Three of these grip the drill in a chuck for 1 to 13 mm shanks; 15,000 are needed a year. z = 0 is the chuck's front face, z runs rearward, and positions are with the jaws shut.
- Hood: an inner cone of 20° a side, radius 11.5 mm at its small end, z = 3.5. It wedges the jaws inward.
- Guide: a slot 5 mm wide. Above it is a step 7.4 mm wide, its ledges 2.25 mm below the cone's line; they must lift the jaw when it is drawn back.
- Spindle: a radial T-slot, 3.2 mm wide between lips from z = 11.7 to 13.8, then 6 mm wide to a floor at z = 16 with a 4.8 mm flat. It moves 17.5 mm rearward.
- The other two jaws stand at 120° and share the space at the axis.
- Load on each: 4 kN from the spindle, about 8 kN on the shank.
- Hardened drill shanks, chips, little oil.

Hard shanks would soon mark a soft gripping face, so I use 100Cr6 at 62 HRC. The jaw is milled from flat bar on both sides, then ground. Lands are ground three at a time, because a set must close on one centre.

The land lies 0.35 mm from the axis when shut, which gives 0.7 mm across three jaws. After 17.5 mm of travel on the 20° slope it gives 13.4 mm. Flanks at 120° let the three close fully and leave a flat land about 1.2 mm wide.

The back is 7 mm wide and rounded to 10 mm radius. The cone's tightest curvature is 11.5 / cos 20° = 12.2 mm, so the jaw bears along its middle and not on its edges. Its wings, with undersides 2.1 mm below the crown, ride on the ledges, over a 4.95 mm rib with 0.05 mm of play.

At the heel, a 3 mm neck passes the lips. The foot behind it is 2 mm thick, pushed by the floor and pulled back by the lips.

CAD program (OpenSCAD, mm):

```openscad
// Jaw.

$fn = 96;

HOOD_D = 50;
HOOD_L = 51.5;
MOUTH_D = 23;
MOUTH_L = 3.5;
CONE_ANGLE = 20;  // a side, as the jaws' backs slope
SLOPE = tan(CONE_ANGLE);
JAWS = 3;
JAW_TIP = -9.5;
JAW_HEEL = 16;
LAND_R = 0.35;  // the gripping lands, shut
FLANK_SLOPE = tan(180 / JAWS);
BACK_W = 7;
BACK_R = 10;
WING_T = 2.1;
RIB_W = 4.95;
BACK_REAR = 12;
HEEL_R = 11;
JAW_NECK_W = 3;
JAW_NECK_Z = 11.5;
FOOT_Z = 14;
eps = 0.01;

// Radius of the hood's inner cone at z.
function cone_r(z) = MOUTH_D / 2 + (z - MOUTH_L) * SLOPE;

JAW_OUTLINE = [
    [LAND_R, JAW_TIP],
    [cone_r(JAW_TIP), JAW_TIP],
    [cone_r(BACK_REAR), BACK_REAR],
    [HEEL_R, JAW_HEEL],
    [LAND_R, JAW_HEEL]
];

// Puts z along the cone's slope and x square to it, outwards.
module on_ramp() {
    translate([MOUTH_D / 2, 0, MOUTH_L])
        rotate([0, CONE_ANGLE, 0])
            children();
}

module jaw() {
    difference() {
        intersection() {
            rotate([90, 0, 0])
                linear_extrude(BACK_W, center = true)
                    polygon(JAW_OUTLINE);

            // the back is rounded tighter than the cone's small end
            on_ramp()
                translate([-BACK_R, 0, 0])
                    cylinder(r = BACK_R, h = 2 * HOOD_L, center = true);

            // flanks at 120 degrees, each side of the gripping land
            translate([0, 0, JAW_TIP - eps])
                linear_extrude(JAW_HEEL - JAW_TIP + 2 * eps)
                    polygon([
                        [0, 0],
                        [HOOD_D, -HOOD_D * FLANK_SLOPE],
                        [HOOD_D, HOOD_D * FLANK_SLOPE]
                    ]);
        }

        for (side = [-1, 1]) {
            // the rib under the wings
            on_ramp()
                translate([-WING_T - BACK_R, side * (RIB_W + BACK_W) / 2, 0])
                    cube([2 * BACK_R, BACK_W, 2 * HOOD_L], center = true);

            // the neck over the foot
            translate([0, side * (JAW_NECK_W + BACK_W) / 2, (JAW_NECK_Z + FOOT_Z) / 2])
                cube([HOOD_D, BACK_W, FOOT_Z - JAW_NECK_Z], center = true);
        }
    }
}

jaw();
```
